Design the journal on which the left track unit of a 340 kg slope mower rocks, 3° each way. Datum: the outer face of the chassis wall, distances outward.

- The wall and its pad are 14 mm thick together, with a 60.5 mm opening and four M8 tapped holes on an 84 mm circle.
- The track unit brings a bronze bush, 60 mm bore, from 10 to 61 mm, with a 76 mm collar at its inner end. A 2 mm thrust washer and a standard 60 mm retaining clip follow it.
- A 20 mm shaft, 340 mm long, must be pushed into the chassis along this axis after the stub is fitted.

Worst case, crossing a 50° bank: 2.1 kN radially, 75 mm out, and 2.6 kN along the axis, applied at the ground 168 mm below. Mud and water. 120 a year.

The two forces can add up to 2.1 × 65 + 2.6 × 168 = about 570 Nm where the journal meets its flange. A 59.9 mm journal with a 40 mm bore has a section modulus of 16,900 mm³, so it sees 34 MPa. That leaves room for shocks, and the bore lets the 20 mm shaft through with space to guide it.

I turn it from C45 in two chuckings and zinc plate it. A 60 mm spigot, 14 long, finds the opening in wall and pad. It has 0.25 mm of play all round there, so the countersunk screw heads do the centring. The flange is 106 × 10 mm. Its four M8 screws are countersunk, because the bush's 76 mm collar runs over the inner edges of their heads. The journal is 0.1 under the bush's bore for free rocking. A 57 mm groove, 63.3 mm from the wall, takes the clip just outside the thrust washer, and the journal ends at 72 mm.

The part in CadQuery (millimetres):

```python
"""Pivot stub."""

import cadquery as cq

CLEAR = {3: 3.4, 5: 5.5, 6: 6.6, 8: 9, 10: 11, 12: 13.5}  # clearance holes, ISO 273
BUSH_PLAY = 0.1  # in bronze bushes, whose bores close by 0.035 as they are pressed in; it comes off the shaft
TUB_Y = 240
TUB_T = 4
PAD_T = 10
STUB_D = 60
STUB_FLANGE_D = 106
STUB_FLANGE_T = 10
STUB_PCD = 84
STUB_END = 312
HUB_Y = (252, 301)
CLIP_GROOVE = (57, 2.15)
THRUST_T = 2


def stub_body(end, clips, bore):
    """Spigot, flange and the journal of a track unit, z outward from the chassis wall's outer face; DIN 471 grooves for the unit's clip and for any more in clips.
    TUB_Y, STUB_END, HUB_Y and clips are measured from the machine's middle."""
    journal, (floor, width) = STUB_D - BUSH_PLAY, CLIP_GROOVE
    spigot = cq.Workplane("XY").circle(STUB_D / 2).extrude(-TUB_T - PAD_T).faces("<Z").edges().chamfer(1)
    flange = cq.Workplane("XY").circle(STUB_FLANGE_D / 2).extrude(STUB_FLANGE_T).edges("%CIRCLE").chamfer(0.5)
    shaft = cq.Workplane("XY").circle(journal / 2).extrude(end).faces(">Z").edges().chamfer(1)
    for y in (HUB_Y[1] + THRUST_T + 0.3, *clips):
        groove = cq.Workplane("XY", origin=(0, 0, y - TUB_Y)).circle(STUB_D / 2).circle(floor / 2).extrude(width)
        shaft = shaft.cut(groove)

    body = spigot.union(flange).union(shaft)
    body = body.copyWorkplane(cq.Workplane("XY", origin=(0, 0, end))).hole(bore)
    body = body.edges("%CIRCLE").edges(cq.selectors.RadiusNthSelector(0)).chamfer(0.5)
    return (
        body.copyWorkplane(cq.Workplane("XY", origin=(0, 0, STUB_FLANGE_T)))
        .polarArray(STUB_PCD / 2, 45, 360, 4)
        .cskHole(CLEAR[8], 18, 90)
    )


result = stub_body(STUB_END - TUB_Y, [], 40)
```
